We need 1,500 front halves a year for the egg-shaped body of an indoor monitoring robot, in UL 94 V-0 plastic. The joint with the rear half is an upright plane through the body's axis, where the body is 310 mm wide at height 165 and 284 at 305; the rear half has a 1.4 mm tongue reaching 2.8 past that plane. Six M4 spacers tie the halves, their front ends 49.7 ahead of the joint, at 96, 81 and 44 to each side and heights 309, 188 and 42. A flat display, 148 × 108 × 8 with 138 × 98 glass standing 9 above its shoulder, is centred at height 165 and clamped by a frame with screws 55 to each side and 60 above and below. Six 3 mm indicators at 9.5 pitch lie at height 273, and an 8 mm microphone port at 105. Oval side grilles, 124 × 246 and centred at height 181, lie half in this piece. Each has two tabs to be held, 100 above and below its centre: 2.5 thick, with the inner face 114 to the side, and reaching 47 ahead of the joint. The top is open for the neck, 188 wide and 78 ahead of the joint; the bottom is open for a cap, below height 18 at the joint and falling 3° to the front. Heights are from the robot's underside. It may reach 130 ahead of the joint.

A flat display must fit a round body. At height 165 the body reaches 118 ahead of the joint, so I cut a flat recess at 94. That leaves a flat about 183 wide for the 148 mm display. A 45° brow leads out of the recess at the top. With a 3 mm wall and a gasket pressed to 2, the glass stands 4 proud of the floor.

The piece is injection-moulded in V-0 ABS and drawn to the front, so the window, the small holes and the bosses run that way. Bosses taper 0.6° a side and are cored down to the wall. The six for the spacers are 9.6 mm across and take heat-set M4 inserts, since the spacers have machine threads. The display frame, indicator parts and microphone board use smaller bosses for thread-forming screws.

At the joint the inner half of the wall is cut back 2.7 mm, which takes the tongue with 0.2 play and leaves a 0.6 mm shadow gap outside. The window has 0.3 mm round the glass.

CAD program (CadQuery, mm):

```python
"""Front shell."""

import math
import cadquery as cq

DRAFT = math.tan(math.radians(0.6))  # ribs, bosses and bores, a side
FAR = 400  # beyond every piece
PILOT = 2.3
PILOT_SMALL = 1.75
BOSS = 6
BOSS_SMALL = 4.6
BOSS_INSERT = 9.6
INSERT_M4 = 5.6
BODY_ROWS = [(8, 120, 81, 82), (32, 128, 97, 91), (55, 135, 105, 97), (100, 147, 114, 104), (165, 155, 118, 110), (228, 153, 118, 110), (275, 147, 116, 109),
             (305, 142, 111, 106), (325, 135, 105, 101), (338, 124, 98, 95), (346, 110, 90, 88), (350, 95, 82, 81), (352, 80, 75, 75)]
BODY_TOP = BODY_ROWS[-1][0]
WALL = 3
SEAM, LAP, LAP_PLAY = 0.6, 2.5, 0.2  # the seam's shadow gap and the lap behind it
HEM_Z, HEM_FALL = 18, 3  # lower edge of the shells at the seam, and its fall to front and rear in degrees
NECK_OPENING = (94, 78)  # half width and half depth
RECESS_Y, RECESS_TOP, RECESS_SLOPE, RECESS_ROUND, RECESS_BLEND = -94, 232, 45, 16, 8
SHELL_SCREWS = [(s * x, z) for x, z in ((96, 309), (81, 188), (44, 42)) for s in (1, -1)]
TIE_L = 70  # hexagon standoffs between the shells
TIE_DEPTH = 20
TIE_END = SEAM / 2 + TIE_DEPTH
TIE_Y = TIE_END - TIE_L
GLASS_W = 138
GLASS_H = 98
DISPLAY_Z = 165
GLASS_PLAY = 0.3
DISPLAY_T = 8
GASKET = 2
FRAME_Y = RECESS_Y + WALL + GASKET + DISPLAY_T
FRAME_SCREWS = [(s * 55, DISPLAY_Z + t * 60) for s in (1, -1) for t in (1, -1)]
LAMP_Z, LAMP_D, LAMP_PITCH = 273, 3, 9.5
LAMPS = [(k - 2.5) * LAMP_PITCH for k in range(6)]
GUIDE_Y = -101
GUIDE_SCREW = 33
PORT_Z, PORT_D = 105, 8
MIC_Y = -85
MIC_SCREW = 12
OVAL_Z = 181
OVAL_A = 62
OVAL_B = 123
OVAL_PLAY = 0.3
THIN_WALL = 2.5  # thickness of the ovals' tabs
OVAL_FOOT = 114  # inner edge of its skirt
TAB_Z = 100
TAB_REACH = 47
TAB_RIB = 1.4
MESH_X = 141


def beyond(plane):
    """All that lies on the side of a plane to which it points."""
    return cq.Workplane(plane).box(4 * FAR, 4 * FAR, 2 * FAR, centered=(True, True, False))


def behind(y):
    """All that lies to the rear of y."""
    return beyond(cq.Plane(origin=(0, y, 0), xDir=(1, 0, 0), normal=(0, 1, 0)))


def meridian(points, inset, count=400):
    """Points (r, z) along a smooth profile, set in by inset."""
    curve = cq.Edge.makeSpline([cq.Vector(r, z, 0) for r, z in points])
    spots = [(curve.positionAt(k / count), curve.tangentAt(k / count)) for k in range(count + 1)]
    return [(p.x - inset * t.y, p.y + inset * t.x) for p, t in spots]


def row_at(lines, z):
    """Half width and both depths of an egg at height z."""
    sizes = []
    for line in lines:
        above = next((k for k, p in enumerate(line) if p[1] > z), len(line))
        k = min(max(above, 1), len(line) - 1)
        (r0, z0), (r1, z1) = line[k - 1], line[k]
        sizes.append(r0 + (r1 - r0) * (z - z0) / (z1 - z0))
    return sizes


def egg(rows, inset, steps):
    """A loft through pairs of half ellipses, at even steps along its side."""
    lines = [meridian([(row[column], row[0]) for row in rows], inset) for column in (1, 2, 3)]
    side = lines[0]
    rings = []
    for _, z in side[::(len(side) - 1) // steps]:
        half, front, rear = row_at(lines, z)
        center = cq.Vector(0, 0, z)
        rings.append(cq.Wire.assembleEdges([
            cq.Edge.makeEllipse(half, rear, center, angle1=0, angle2=180),
            cq.Edge.makeEllipse(half, front, center, angle1=180, angle2=360),
        ]))
    return cq.Workplane(obj=cq.Solid.makeLoft(rings))


def body_form(inset):
    return egg(BODY_ROWS, inset, 40)


def post(at, way, d, length, draft=DRAFT):
    """A drafted round of diameter d at its tip, that widens along way (a negative draft narrows it: a cored hole)."""
    return cq.Solid.makeCone(d / 2, d / 2 + length * draft, length, cq.Vector(*at), cq.Vector(*way))


def pin(at, way, d, length):
    return cq.Solid.makeCylinder(d / 2, length, cq.Vector(*at), cq.Vector(*way))


def pilot(at, way, d, length):
    """A cored hole for a thread-forming screw: it has its size 5 behind the mouth."""
    return post(at, way, d + 5 * 2 * DRAFT, length, -DRAFT)


def insert_hole(at, way, length):
    """The seat of a heat-set insert M4, and the cored hole behind it."""
    return pin(at, way, INSERT_M4, 8.5).fuse(post(at, way, INSERT_M4 - 0.1, length, -1.5 * DRAFT))


def wedge(first, second):
    """The flat-faced solid between two polygons."""
    sides = [(first[k - 1], first[k], second[k], second[k - 1]) for k in range(len(first))]
    faces = [cq.Face.makeFromWires(cq.Wire.makePolygon(corners, close=True)) for corners in (first, second, *sides)]
    return cq.Solid.makeSolid(cq.Shell.makeShell(faces))


def rib(outline, plane, thickness):
    """A rib about plane, as thick as given where the outline's x is 0, and thicker by the draft along x."""
    return wedge(*([plane.toWorldCoords((u, v, side * (thickness / 2 + u * DRAFT))) for u, v in outline] for side in (1, -1)))


def oval_prism(grow, start=OVAL_FOOT - 8, end=175):
    """The oval's drafted outline along x."""
    rim = MESH_X
    return cq.Solid.makeLoft([cq.Wire.makeEllipse(OVAL_B + grow + (rim - x) * DRAFT, OVAL_A + grow + (rim - x) * DRAFT,
                                                  cq.Vector(x, 0, OVAL_Z), cq.Vector(1, 0, 0), cq.Vector(0, 0, 1))
                              for x in (start, end)], True)


def shell_openings():
    """Neck, both ovals and the bottom."""
    neck = cq.Workplane("XY", origin=(0, 0, BODY_TOP - 15)).ellipse(*NECK_OPENING).extrude(60)
    oval = oval_prism(OVAL_PLAY)
    hem = beyond(cq.Plane(origin=(0, 0, HEM_Z), xDir=(1, 0, 0), normal=(0, math.tan(math.radians(HEM_FALL)), -1)))
    return [neck, oval, oval.mirror("YZ"), hem]


def tab_ribs():
    """Four slotted ribs that trap the ovals' tabs."""
    start, slot, inner, outer = TAB_REACH - 6, 6.3, OVAL_FOOT - 0.15, OVAL_FOOT + THIN_WALL + 0.15
    outline = [(0, inner - 4), (0, inner - 0.4), (slot, inner), (slot, outer), (0, outer + 0.4), (0, 150), (45, 150), (45, inner - 12)]
    ribs = [rib(outline, cq.Plane(origin=(0, -start, OVAL_Z + t * TAB_Z), xDir=(0, -1, 0), normal=(0, 0, 1)), TAB_RIB) for t in (1, -1)]
    return ribs + [r.mirror("YZ") for r in ribs]


def recess(inset):
    """The flat, shield-shaped recess for the display, with its sloping brow."""
    floor, slope = RECESS_Y + inset, math.radians(RECESS_SLOPE)
    top = RECESS_TOP + inset * math.tan(slope / 2)
    return (
        cq.Workplane("YZ", origin=(-FAR / 2, 0, 0))
        .polyline([(floor, 0), (floor, top), (floor - 50, top + 50 / math.tan(slope)), (floor - 50, 0)])
        .close()
        .extrude(FAR)
        .edges(cq.selectors.NearestToPointSelector((0, floor, top)))
        .fillet(RECESS_ROUND + inset)
    )


def front_form(inset):
    return (
        body_form(inset)
        .cut(recess(inset))
        .faces("not %BSPLINE")
        .filter(lambda f: f.Center().y < RECESS_Y + inset + 1)
        .edges("not %LINE")
        .fillet(RECESS_BLEND - inset)
    )


def front_hollow():
    """The inside of the front shell, with its bosses and ribs."""
    bosses = [((x, TIE_Y, z), BOSS_INSERT, INSERT_M4) for x, z in SHELL_SCREWS] + [((x, FRAME_Y, z), BOSS, PILOT) for x, z in FRAME_SCREWS]
    bosses += [((s * GUIDE_SCREW, GUIDE_Y, LAMP_Z), BOSS, PILOT) for s in (1, -1)] + [((s * MIC_SCREW, MIC_Y, PORT_Z), BOSS_SMALL, PILOT_SMALL) for s in (1, -1)]
    way, length = (0, -1, 0), 50  # each is cored down to the wall
    cored = [post(at, way, d, length).cut(insert_hole(at, way, length) if hole == INSERT_M4 else pilot(at, way, hole, length)) for at, d, hole in bosses]
    hollow = front_form(WALL)
    for piece in cored + tab_ribs():
        hollow = hollow.cut(piece)
    return hollow


def front_room():
    """All that the front shell leaves free behind it: the rear, the rebate for the lap, the openings, the inside."""
    rebate = body_form(WALL / 2 - LAP_PLAY / 2).intersect(behind(-SEAM / 2 - LAP - LAP_PLAY))
    return [behind(-SEAM / 2), *shell_openings(), rebate, front_hollow()]


def front_windows():
    """Display window, indicator holes and microphone port."""
    start = RECESS_Y + WALL + 1
    window = (
        cq.Workplane("XZ", origin=(0, start, DISPLAY_Z))
        .rect(GLASS_W + 2 * GLASS_PLAY, GLASS_H + 2 * GLASS_PLAY)
        .extrude(WALL + 2)
        .edges("|Y")
        .fillet(1.5)
    )
    port = cq.Workplane("XZ", origin=(0, start, PORT_Z)).circle(PORT_D / 2).extrude(WALL + 2)
    lamps = (
        cq.Workplane("XZ", origin=(0, GUIDE_Y, LAMP_Z))
        .pushPoints([(x, 0) for x in LAMPS])
        .circle(LAMP_D / 2)
        .extrude(25)
    )
    return window.union(port).union(lamps)


shell = front_form(0).cut(front_windows())
for room in front_room():
    shell = shell.cut(room)

result = shell
```
